This part locks a plug-in power supply into its bay and is freed by a thumb, 5 to 20 N.

Datum: case rear (x), near side (y), underside (z), in mm.
- It hangs inside the far wall (y 72.7 to 73.5) on two 2.5 mm rivets at x 201 and 209, z 19.3.
- A dimple in that wall, 0.9 high, at x 253.25, is its rest.
- Wall slots: x 248 to 258.5, 2 high, at z 12.3 and 26.3.
- Bay window: front edge x 258.2. Reach 3 beyond the wall to catch it. The bay's edge arrives from the card end, at low x, and must push the part inward by itself.
- Front panel, x 264.2 to 265: a notch, z 11.3 to 27.3, open inward to y 66.2.
- Thumb cap: mouth at x 277.3, middle y 66.4; pocket 14.3 × 1.4, 10 deep; a 4.6 square window toward the near side, centred 6 from the mouth.

50,000 yearly, thousands of presses each.

Spring, catch and lever can be one strip, so there is no pivot to wear. The leaf is 10 × 1 mm. Pressed at the cap until the notch stops it, it needs about 10 N. At the front rivet hole 7.4 mm of width remains, and the stress is 10 × 78 / 1.23 = 630 MPa. Stainless 420 is stamped and bent soft in a progressive die, then hardened to carry that.

Past the rivets the leaf steps 0.9 mm inward, to meet the dimple. Two flanges bent outward, 15 mm over both, form the teeth. Their ramps start inside the wall, so the bay's edge can't butt against them. The square ends at x 258 catch the window. At full press they move about 3.5 mm, enough for 3 mm of reach.

In front of the panel the strip jogs in to y 66.4 and widens to 14 mm for the cap. A lanced barb, raised 12°, snaps into the cap's window.

The model, in OpenSCAD:

```openscad
/* Latch. */

$fn = 96;
eps = 0.01;

WIDTH = 73.5;
T = 0.8;  // sheet
PLAY = 0.1;
LATCH_T = 1;
LATCH_R = 1.5;
LATCH_Z = 19.3;
LATCH_W = 10;
JOG_X = [272.9, 273.5];
TONGUE_W = 14;
LATCH_START = 197;
LATCH_RIVETS = [201, 209];
JOGGLE_X = [212.3, 215.3];
JOGGLE = 0.9;
LATCH_Y = WIDTH - T - JOGGLE - LATCH_T / 2;
TONGUE_Y = 66.4;
TOOTH_X = [248.5, 258];
TOOTH_PROUD = 3;
TOOTH_LAND = 1.5;
TOOTH_SPAN = 15;
RIVET_HOLE = 2.6;
CAP_X = 277.3;
POCKET = 10;
BARB_X = 283;
BARB = 3.6;
BARB_RISE = 12;

function around(middle, size) = [middle - size / 2, middle + size / 2];

function unit(v) = v / norm(v);
function left(angle) = [-sin(angle), cos(angle)];

// Path through the points, its corners rounded to radius r, shifted d to the left
function side(points, d, r) =
    let (
        last = len(points) - 1,
        legs = [for (i = [0:last - 1]) unit(points[i + 1] - points[i])],
        headings = [for (u = legs) atan2(u.y, u.x)]
    )
    [
        points[0] + d * left(headings[0]),
        for (i = [1:last - 1])
            let (
                u = legs[i - 1],
                v = legs[i],
                turn = atan2(cross(u, v), u * v),
                bend = sign(turn) * r,
                reach = r * tan(abs(turn) / 2),
                centre = points[i] - u * reach + bend * left(headings[i - 1]),
                steps = ceil(abs(turn) * $fn / 360)
            )
            for (k = [0:steps])
                centre + (d - bend) * left(headings[i - 1] + turn * k / steps),
        points[last] + d * left(headings[last - 1])
    ];

function reversed(list) = [for (i = [len(list) - 1:-1:0]) list[i]];

// Bent sheet whose middle runs through the points, from span[0] to span[1] along z
module fold(span, points, t, r) {
    translate([0, 0, span[0]])
        linear_extrude(span[1] - span[0])
            polygon(concat(
                side(points, t / 2, r + t / 2),
                reversed(side(points, -t / 2, r + t / 2))
            ));
}

t = LATCH_T;
mid = LATCH_T / 2;
wide = around(LATCH_Z, TOOTH_SPAN);
riveted = LATCH_Y + JOGGLE;
toe = WIDTH - PLAY;

module strip() {
    fold(around(LATCH_Z, LATCH_W), [
        [LATCH_START, riveted],
        [JOGGLE_X[0], riveted],
        [JOGGLE_X[1], LATCH_Y],
        [JOG_X[0], LATCH_Y],
        [JOG_X[1], TONGUE_Y],
        [CAP_X, TONGUE_Y]
    ], t = t, r = LATCH_R);
}

module tongue() {
    tip = CAP_X + POCKET - PLAY;
    fillet = 1;
    translate([0, TONGUE_Y, LATCH_Z])
        rotate([90, 0, 0])
            linear_extrude(t, center = true)
                hull() {
                    polygon([
                        [JOG_X[1] + 2 * t, -LATCH_W / 2],
                        [CAP_X - 0.5, -TONGUE_W / 2],
                        [CAP_X - 0.5, TONGUE_W / 2],
                        [JOG_X[1] + 2 * t, LATCH_W / 2]
                    ]);
                    for (s = [-1, 1])
                        translate([tip - fillet, s * (TONGUE_W / 2 - fillet)])
                            circle(fillet);
                }
}

// two teeth, whose ramps face the card edge and start inside the wall
module teeth() {
    a = TOOTH_X[0];
    b = TOOTH_X[1];
    rotate([90, 0, 90])
        fold(TOOTH_X, [
            [toe, wide[0] + mid],
            [LATCH_Y, wide[0] + mid],
            [LATCH_Y, wide[1] - mid],
            [toe, wide[1] - mid]
        ], t = t, r = LATCH_R);
    for (z = [wide[0], wide[1] - t])
        translate([0, 0, z])
            linear_extrude(t)
                polygon([
                    [a, toe - eps],
                    [b, toe - eps],
                    [b, WIDTH + TOOTH_PROUD],
                    [b - TOOTH_LAND, WIDTH + TOOTH_PROUD],
                    [a, toe]
                ]);
}

// lanced barb for the cap
module window(thickness) {
    translate([BARB_X, TONGUE_Y, LATCH_Z])
        cube([BARB, thickness, BARB], center = true);
}

root = BARB_X + BARB / 2;

module barb() {
    translate([root, TONGUE_Y, 0])
        rotate([0, 0, BARB_RISE])
            translate([-root, -TONGUE_Y, 0])
                window(t);
}

module rivet_holes() {
    for (x = LATCH_RIVETS)
        translate([x, WIDTH, LATCH_Z])
            rotate([90, 0, 0])
                cylinder(h = T + 2 * t, d = RIVET_HOLE);
}

difference() {
    union() {
        strip();
        tongue();
        teeth();
    }
    window(t + 2 * eps);
    rivet_holes();
}
barb();
```
